Needed: 1,500 a year, for the drive of a prosthetic hand. The shaft takes torque from a bevel gear to a spur wheel on the other side of a wall. Distances are from the front face of the gear head.

- Spur wheel: 62 teeth, module 0.4, 25 degree pressure angle, profile shift −0.25, centre distance 15 mm. It lies 2.2 to 5.2 mm in front.
- Needle bearing without inner ring, 4 mm bore, from 1.5 mm in front to 6.5 mm behind.
- Bevel gear, from 7.9 to 11.0 mm behind: flats 3.2 mm apart for the first 1.9 mm, then a 3 mm bore.
- Bronze bush, 3 mm bore, from 11.6 to 15.6 mm behind.
- The wheel end passes through a 7 mm hole in the wall.
- Torque: 0.67 N m at worst, both ways; the bush then takes up to 280 N. Greased.

A 15 mm centre distance and 62 teeth leave 13 for the pinion. Its root is 4.4 mm across, so on a 4 mm shaft a separate pinion would have 0.2 mm of wall. The teeth are therefore cut on the shaft itself.

At 0.67 N m the teeth push with 671/2.6/cos 25° = 285 N, 6.2 mm from the middle of the needle bearing. That bends the 4 mm journal with 285 × 6.2/6.28 = 281 MPa. The needles also run directly on it. Both reasons, and the teeth, call for case-hardened 16MnCr5 with a ground journal.

The pinion is 3.5 mm long and 6.1 mm across its tips, so it passes the 7 mm hole. Behind the journal, two flats 3.1 mm apart drive the bevel gear. The shaft then steps down to a 2.97 mm tail, which centres the gear and runs in the bush. Where the tail starts, it bends with at most 280 × 3.8/2.57 = 414 MPa.

CAD program (build123d, mm):

```python
"""Cross shaft. The needles run on its journal, and its tail runs in the bronze bush.

z = 0 is the rear face of the pinion, 1.7 mm in front of the gear head, and z points to the front.
The places named _Y count toward the rear; on that scale the front face of the gear head is FRAME_BACK.
"""

import math
from build123d import *

CLOSE = 0.03
FLOAT = 0.1  # end play of wheels and hubs
LEAD = 0.3  # lead-in chamfer
FLANGE_D = 47
TUBE_Y = 7.5
BLOCK_Y = 6
NEEDLE_BORE = 4
BEARING_PROUD = 1.5  # the needle bearing stands out of the gear head and locates the wall
TAIL_L = 4
MITRE_MOUNT = 6.1
MITRE_L = 3.1
MITRE_BORE, MITRE_SEAT_D, MITRE_FLATS, MITRE_SEAT_L = 3, 4, 3.1, 1.9  # the bore centres the gear, and two flats drive it
CAP_SPIGOT_L = 0.9
FRAME_BACK = -6.5
STRONG_FLANK = 25  # pressure angle of the mitre gears and of the wheel
WHEEL_MODULE = 0.4
WHEEL_SHIFT = 0.25
WHEEL_W = 3
WHEEL_Y = -8.7
CROSS_TEETH, CROSS_HEAD = 13, 0.9  # teeth and addendum, in modules, of the pinion of the cross shaft
SPUR_LASH = 0.06


def polar(radius, angle):
    return Vector(radius * math.cos(math.radians(angle)), radius * math.sin(math.radians(angle)))


def section(*corners):
    """Half the section of a round piece, from corners (diameter, z) or (diameter, z, chamfer)."""
    spots, points = [Vector(c[0] / 2, 0, c[1]) for c in corners], []
    for k, (spot, corner) in enumerate(zip(spots, corners)):
        sides = (spots[k - 1], spots[(k + 1) % len(spots)])
        points += [spot + (side - spot).normalized() * corner[2] for side in sides] if len(corner) > 2 and corner[2] else [spot]
    return Face(Wire.make_polygon(points))


def flank(module, teeth, shift, lash, radius, angle=20):
    """Half the angle of an involute tooth at this radius."""
    pitch_r, press = module * teeth / 2, math.radians(angle)
    at = math.acos(min(1, pitch_r * math.cos(press) / radius))
    return math.degrees((module * (math.pi / 2 + 2 * shift * math.tan(press)) - lash) / (2 * pitch_r) + math.tan(press) - press - math.tan(at) + at)


def gear(module, teeth, shift, lash, head=1, foot=1.25, angle=20):
    """A spur wheel of this pressure angle, with a tooth on +x."""
    tip, root = module * (teeth / 2 + shift + head), module * (teeth / 2 + shift - foot)
    start = max(root, module * teeth / 2 * math.cos(math.radians(angle)))
    start = root if start - root < 0.02 else start
    steps = [(r, flank(module, teeth, shift, lash, r, angle)) for r in (start, (start + tip) / 2, tip)]
    edges = []
    for k in range(teeth):
        at, step, low = 360 * k / teeth, 360 / teeth, steps[0][1]
        for side in (-1, 1):
            edges.append(Edge.make_three_point_arc(*(polar(r, at + side * a) for r, a in steps)))
            if start > root:
                edges.append(Edge.make_line(polar(root, at + side * low), polar(start, at + side * low)))
        edges.append(Edge.make_three_point_arc(*(polar(tip, at + side * steps[2][1]) for side in (-1, 0, 1))))
        edges.append(Edge.make_three_point_arc(*(polar(root, at + a) for a in (low, step / 2, step - low))))
    return Face(Wire(edges))


def flatted(diameter, across):
    """A circle with two flats, square to x."""
    return (Face(Wire.make_circle(diameter / 2)) & Face.make_rect(across, 2 * diameter)).face()


def outside_of(face, z):
    """What is milled away round a face, at this height."""
    return Pos(0, 0, z) * (Face(Wire.make_circle(FLANGE_D)) - face).face()


MITRE_Y = TUBE_Y - MITRE_MOUNT
NEEDLE_Y, TAIL_Y = FRAME_BACK - BEARING_PROUD, BLOCK_Y - CAP_SPIGOT_L
CROSS_Y = NEEDLE_Y - 2 * FLOAT
CROSS_JOURNAL_L, CROSS_SHAFT_L = MITRE_Y - CROSS_Y, TAIL_Y + TAIL_L - CROSS_Y
CROSS_PINION_L = CROSS_Y - WHEEL_Y + WHEEL_W

shoulder, tail = -CROSS_JOURNAL_L - MITRE_SEAT_L, MITRE_BORE - CLOSE
with BuildPart() as part:
    extrude(gear(WHEEL_MODULE, CROSS_TEETH, WHEEL_SHIFT, SPUR_LASH, head=CROSS_HEAD, angle=STRONG_FLANK), CROSS_PINION_L, dir=(0, 0, 1))
    revolve(section((0, 0), (0, -CROSS_SHAFT_L), (tail, -CROSS_SHAFT_L, LEAD), (tail, shoulder), (NEEDLE_BORE, shoulder), (NEEDLE_BORE, 0)), Axis.Z)
    extrude(outside_of(flatted(2 * MITRE_SEAT_D, MITRE_FLATS), FLOAT - CROSS_JOURNAL_L), MITRE_L, dir=(0, 0, -1), mode=Mode.SUBTRACT)

result = part.part
```
